- Hollow neck on which a home robot's 3 kg head turns, 85° each way. Cables of 5, 2.5 and 2.5 pass through it and twist.
- Datum: top of the deck, z up; mm.
- Two bearings 25 × 37 × 7: z = −34 to −27 and −9 to −2. The post must slide in from above and be held from below.
- A gear stands on the upper inner ring and carries the post on a ledge at z = 2. It drives the post up to z = 12. A 3 mm stop lever lies on the gear and must turn with the post.
- A plastic neck ring ends flush at z = 64 with a 2.5 lip round the post. It turns with the post but mustn't be clamped.
- The head's yoke, two 2 mm plates, sits at z = 64 on four M3 screws on a 24 circle, and needs exact centring and angle.
- Loads: 2.1 N m of twist; 30 N sideways at z = 310.
- 2,000 a year.

The sideways push gives 30 × 0.316 = 9.5 N m at the upper bearing. A tube of 25 mm outside and 16 mm bore has 1,277 mm³ there, so the stress is 7 MPa. Aluminium is ample, and the bore can be sized for the cables.

Everything is round except the keys, so the post is turned, with flats milled afterwards. The bearing seats are 24.99 mm, a sliding fit. A step to 30 mm at z = 2 rests on the gear's ledge, and a circlip groove below the lower bearing keeps the post from lifting out.

From z = 2 to 15.2 a single flat drives both gear and stop lever. A second flat in a step under the top turns the neck ring. The ring's lip lies in that step, outside the joint, so the yoke bolts metal to metal.

An 18 mm spigot, 4 mm high, centres both yoke plates and covers their edges where the cables pass. The twisting cables would chafe on sharp edges at the ends of the bore, so both ends have a 0.5 mm radius. The spigot's wall is 1 mm, chamfered 0.3 outside, which leaves 0.2 mm of flat at its top. A pressed 3 mm dowel sets the angle. The M3 threads are 7 mm deep because aluminium is soft.

CAD program (build123d, mm):

```python
"""Pan post. The yoke is screwed straight onto its top, metal on metal, and clocked by a dowel."""

import math
from build123d import *

THIN_WALL = 2.5
SHEET, PLATE = 2, 3
M3 = 3
M4 = 4
BEARINGS = {"6900": (10, 22, 6, 13.8), "6802": (15, 24, 5, 17.9), "6805": (25, 37, 7, 28.8), "F6801": (12, 21, 5, 14.9)}  # bore, outside, width, inner ring
DECK_Z = 540
DECK_TOP = DECK_Z + SHEET
YOKE_Z = 606
SPIGOT_D = 18
TEETH_TO = 12
PAN_HOUSING_L = 32
POST_D, POST_BORE, POST_KEY_D, POST_KEY_FLAT, POST_PCD = 32, 16, 30, 12.8, 24
POST_FOOT, POST_TOP, POST_PLAY = -38, YOKE_Z - DECK_TOP, 0.5  # the head's weight takes up the play at the circlip
DOWEL = (3, 10)
DOWEL_SEAT = 6
SLIP = 0.01
Z = Vector(0, 0, 1)


def polar(r, angle, z=0):
    return Vector(r * math.cos(math.radians(angle)), r * math.sin(math.radians(angle)), z)


def on_circle(r, count, first=45):
    return [tuple(polar(r, first + k * 360 / count))[:2] for k in range(count)]


def facing(at, way, across=None):
    """A place whose z points along way."""
    return Location(Plane(at, x_dir=across, z_dir=way))


def turned(points, axis=Axis.Z):
    """A solid of revolution from (radius, height) corners."""
    return Solid.revolve(Face(Wire.make_polygon([(r, 0, z) for r, z in points])), 360, axis)


EDGE_BREAK = 0.4


def flat_cut(flat, z0, z1, way=-1):
    """What a mill takes off to leave a flat, on the -X side or the other."""
    return Solid.make_box(20, 40, z1 - z0, Plane((flat if way > 0 else -flat - 20, -20, z0)))


END_THREAD = 8
END_DRILL = 11


def shaft(profile):
    return turned([(0, profile[0][1]), *profile, (0, profile[-1][1])])


def groove(z, d, width):
    return turned([(d / 2, z), (d, z), (d, z + width), (d / 2, z + width)])


def tapped(at, way, d=M4, core=3.3, thread=END_THREAD, drill=END_DRILL):
    """A blind hole with the drill's point: tapped for a screw, or reamed to d for the dowel."""
    return turned([(0, 0), (d / 2, 0), (d / 2, thread), (core / 2, thread), (core / 2, drill), (0, drill + core * 0.3)]).moved(facing(at, way))


POST_GROOVE = (23.9, 1.3)  # for a DIN 471 25 circlip
POST_CLIP = -SHEET - PAN_HOUSING_L - POST_PLAY - POST_GROOVE[1]
POST_KEY_FROM, POST_KEY_TO, POST_THREAD, POST_DRILL = 2, TEETH_TO + PLATE + 0.2, 7, 10
POST_SEAT_R = (BEARINGS["6805"][0] - SLIP) / 2
POST_LIP, POST_END, POST_SPIGOT_R = POST_TOP - THIN_WALL - 0.1, POST_TOP + 2 * SHEET, SPIGOT_D / 2
POST_FOOT_END = [(POST_SEAT_R - EDGE_BREAK, POST_FOOT), (POST_SEAT_R, POST_FOOT + EDGE_BREAK), (POST_SEAT_R, POST_KEY_FROM), (POST_KEY_D / 2, POST_KEY_FROM), (POST_KEY_D / 2, POST_KEY_TO),
                 (POST_D / 2, POST_KEY_TO)]
POST_HEAD_END = [(POST_D / 2, POST_LIP), (POST_KEY_D / 2, POST_LIP), (POST_KEY_D / 2, POST_TOP - 0.3), (POST_KEY_D / 2 - 0.3, POST_TOP), (POST_SPIGOT_R, POST_TOP), (POST_SPIGOT_R, POST_END - 0.3),
                 (POST_SPIGOT_R - 0.3, POST_END)]
DOWEL_AT = (POST_PCD / 2, 0)
BORE_ROUND = 0.5  # at both ends, where the cables twist; the spigot's thin wall allows no more

with BuildPart() as post:
    add(shaft(POST_FOOT_END + POST_HEAD_END))
    Hole(POST_BORE / 2)
    fillet(edges().filter_by(GeomType.CIRCLE).filter_by(lambda e: abs(e.radius - POST_BORE / 2) < 0.1), BORE_ROUND)
    add(groove(POST_CLIP, *POST_GROOVE), mode=Mode.SUBTRACT)
    add([flat_cut(POST_KEY_FLAT, POST_KEY_FROM, POST_KEY_TO), flat_cut(POST_KEY_FLAT, POST_LIP, POST_TOP)], mode=Mode.SUBTRACT)
    add([tapped((x, y, POST_TOP), -Z, M3, 2.5, POST_THREAD, POST_DRILL) for x, y in on_circle(POST_PCD / 2, 4)], mode=Mode.SUBTRACT)
    add(tapped((*DOWEL_AT, POST_TOP), -Z, DOWEL[0], DOWEL[0] - 0.1, DOWEL_SEAT + 0.5, DOWEL_SEAT + 1.5), mode=Mode.SUBTRACT)

result = post.part
```
